Cables rise through the hollow first axis of a robot, which twists them by ±170°. Below the axis they must be held, so that the twist never reaches their plugs. This part holds them.
- Datum: the axis is x = y = 0, the floor z = 0; mm.
- It fixes to the underside of a plate at z = 133, which has M3 threads at (33, ±12).
- The bundle runs up the axis, about 35 wide along y and 14 thick along x, and is held with ordinary cable ties.
- A motor stands from x = 45 outward.
- Hold the bundle at least 25 below the plate, so that the twist has length to spread over.
- Dry and enclosed, 0 to 45 °C; 400 a year.

The plate is level and the cables are upright, so an angle does the job: one leg under the plate, one hanging beside the bundle. It is laser-cut from 2 mm galvanised DX51D and bent once, with an inside radius of 2 mm. The zinc sheet needs no further coating in a dry housing.

The upper leg ends at x = 42, 3 mm short of the motor, and has two Ø3.4 holes for the screws. The hanging leg's face is 9 mm from the axis, and half the bundle's thickness is 7, so the cables run straight past it and aren't pushed aside.

Both legs are 36 mm wide, to back the whole bundle. Two more Ø3.4 holes at y = ±14 take the ties. They lie at z = 104, which is 29 mm below the plate, and the leg ends 9 mm lower.

The model, in build123d:

```python
"""Tie bracket. The harness is tied to it, so that J1 twists the lines above it and not their crimps."""

import math
from typing import NamedTuple
from build123d import *

LEAD_IN = 0.5


class Reducer(NamedTuple):
    """A strain-wave unit with its crossed-roller bearing; z = 0 is the seat of its flange, the output faces +z."""
    size: int
    ratio: int
    flange: tuple  # diameter, thickness
    bolts: tuple  # circle, count, thread
    body: tuple  # diameter, top
    pilot: tuple  # diameter, depth behind the seat
    output: tuple  # diameter, back of its disc, face
    out_bolts: tuple  # circle, count, thread
    dowel: tuple  # radius, diameter
    cup: float  # diameter of the flexspline
    hub: tuple  # wave generator: bore, diameter
    centre: float  # hole in the output
    grams: tuple  # housing, output, wave generator
    tail: float = 0  # a hollow input shaft reaches so far behind the seat
    rear: tuple = ((), 0)  # tapped holes in the rear face, thread
    recess: tuple = (0, 0)  # in the rear face: diameter, depth
    ring: float = 0  # bore of the O-ring in the face that closes the grease
    web: tuple = ()  # across the wave generator's bore: z of the shaft's end, z of the screw's seat


J1_SPACERS = [(x, y) for x in (-23.5, 23.5) for y in (-44, 44)]
J1_GEAR = Reducer(32, 80, (142, 18), (132, 12, 5), (122, 34), (120, 14), (112, 24, 45), (92, 12, 6), (46, 5), 84, (42, 50), 50.1, (1900, 1250, 650), 38, (J1_SPACERS, 6))
PITCH = {2.5: 0.45, 3: 0.5, 4: 0.7, 5: 0.8, 6: 1, 7: 1, 8: 1.25, 12: 1}  # M12 is fine
CLEAR = {2.5: 2.9, 3: 3.4, 4: 4.5, 5: 5.5, 6: 6.6, 8: 9}
DOWEL_FLOAT = 1  # the pilot centres a link on a reducer's output and the dowel only sets its angle, so the dowel's slot is this much longer along the radius
DECK_TOP = 180
J1_SPACER = (6, 25, 10)
PLATES = {"J1": 8, "J3": 6, "J4": 4, "J5": 4}  # thickness of the motor plates
SHELF_THICK = 2
TIE_BRACKET, TIE_SCREWS, TIE_HOLES = (10, 42, 18, 95), [(33, -12), (33, 12)], [(-14, 104), (14, 104)]  # x of its leg and of its end, half width, z of its foot


def polar(r, angle):
    return r * math.cos(math.radians(angle)), r * math.sin(math.radians(angle))


def side(y):
    """The x-z plane at y."""
    return Plane.XZ.offset(-y)


def section(*points):
    """A half section (radius, z), to be revolved about z."""
    return Face(Wire.make_polygon([(r, 0, z) for r, z in points]))


def wrap(circles, inset=0):
    """The arcs (start, middle, end, radius) of an outline; straight tangents join them."""
    circles = [(Vector(x, y), r - inset) for x, y, r in circles]
    normals = []
    for (a, ra), (b, rb) in zip(circles, circles[1:] + circles[:1]):
        normals.append(math.degrees(math.atan2((b - a).Y, (b - a).X) - math.acos((ra - rb) / (b - a).length)))
    arcs = []
    for (centre, r), first, last in zip(circles, normals[-1:] + normals, normals):
        sweep = (last - first) % 360 if r > 0 else -((first - last) % 360)
        arcs.append((*(centre + Vector(polar(r, first + sweep * k)) for k in (0, 0.5, 1)), r))
    return arcs


def outline(circles, inset=0, plane=Plane.XY):
    arcs, edges = wrap(circles, inset), []
    for (start, middle, end, _), following in zip(arcs, arcs[1:] + arcs[:1]):
        edges += [Edge.make_three_point_arc(start, middle, end), Edge.make_line(end, following[0])]
    return plane * Face(Wire(edges))


class Cut(NamedTuple):
    """Holes of one size. kind: drill, tap, ream, sink (90 degrees), spot (flat floor), slot (for a dowel, along x) or bore (a fit, with a lead-in). Each place's z points out of the metal."""
    kind: str
    places: list
    d: float
    depth: float
    name: str
    above: float = 0  # the cutter also clears so far above the place


def frame(origin, z_dir, x_dir=(1, 0, 0)):
    return Location(Plane(origin, x_dir=x_dir, z_dir=z_dir))


FLIP = Rot(180, 0, 0)


def on(base, points, z=0, flip=False):
    return [base * Pos(x, y, z) * (FLIP if flip else Location()) for x, y in points]


def axial(x, points, way=1):
    """Places (y, z) on a face across x."""
    return [frame((x, y, z), (way, 0, 0), (0, 1, 0)) for y, z in points]


def level(z, points, flip=False):
    return on(Location(), points, z, flip)


def pilot_hole(cut):
    """Diameter and depth of the drill that goes first."""
    if cut.kind == "tap":
        return round(cut.d - PITCH[cut.d], 1), cut.depth + 3 * PITCH[cut.d]
    return (round(cut.d - 0.2, 1), cut.depth + 1) if cut.kind == "ream" else (cut.d, cut.depth)


def slot_floor(cut):
    return outline([(sign * DOWEL_FLOAT / 2, 0, cut.d / 2) for sign in (-1, 1)], 0, Plane.XY.offset(-cut.depth))


def cutter(cut):
    r, top = cut.d / 2, cut.above + 0.01 * (cut.kind != "bore")
    if cut.kind == "slot":
        return Solid.extrude(slot_floor(cut), (0, 0, cut.depth + top))
    if cut.kind == "spot":
        points = [(r, top), (r, -cut.depth), (0, -cut.depth)]
    elif cut.kind == "sink":
        points = [(r + top, top), (0, -r)]
    elif cut.kind == "bore":
        points = [(r + LEAD_IN + 0.1, 0.1), (r, -LEAD_IN), (r, -cut.depth), (0, -cut.depth)]
    else:
        d, depth = pilot_hole(cut)
        points = [(r, top), (r, -cut.depth), *([(d / 2, -cut.depth), (d / 2, -depth)] if d < cut.d else []), (0, -depth - 0.3 * d)]
    return Solid.revolve(section((0, points[0][1]), *points), 360, Axis.Z)


def machine(cuts):
    """Takes the features out of the part that is being built."""
    for large in (True, False):
        tools = [place * cutter(cut) for cut in cuts if (cut.d > 25) == large for place in cut.places]
        if tools:
            add(tools, mode=Mode.SUBTRACT)


def bent_strip(path, thick, y0, y1):
    """Sheet along a middle line (x, z), bent at one thickness inside."""
    with BuildPart() as strip:
        with BuildSketch(side(y1)):
            with BuildLine():
                FilletPolyline(*path, radius=1.5 * thick)
            trace(line_width=thick)
        extrude(amount=y1 - y0)
    return strip.part


J1_MOTOR_Z = DECK_TOP - J1_GEAR.pilot[1] - J1_SPACER[1] - PLATES["J1"]


def tie_path():
    (leg, end, _, foot), z = TIE_BRACKET, J1_MOTOR_Z - SHELF_THICK / 2
    return [(leg, foot), (leg, z), (end, z)]


leg, _, half, _ = TIE_BRACKET
with BuildPart() as bracket:
    add(bent_strip(tie_path(), SHELF_THICK, -half, half))
    machine([Cut("drill", level(J1_MOTOR_Z, TIE_SCREWS), CLEAR[3], SHELF_THICK, "screws"),
             Cut("drill", axial(leg + SHELF_THICK / 2, TIE_HOLES), CLEAR[3], SHELF_THICK, "ties")])

result = bracket.part
```
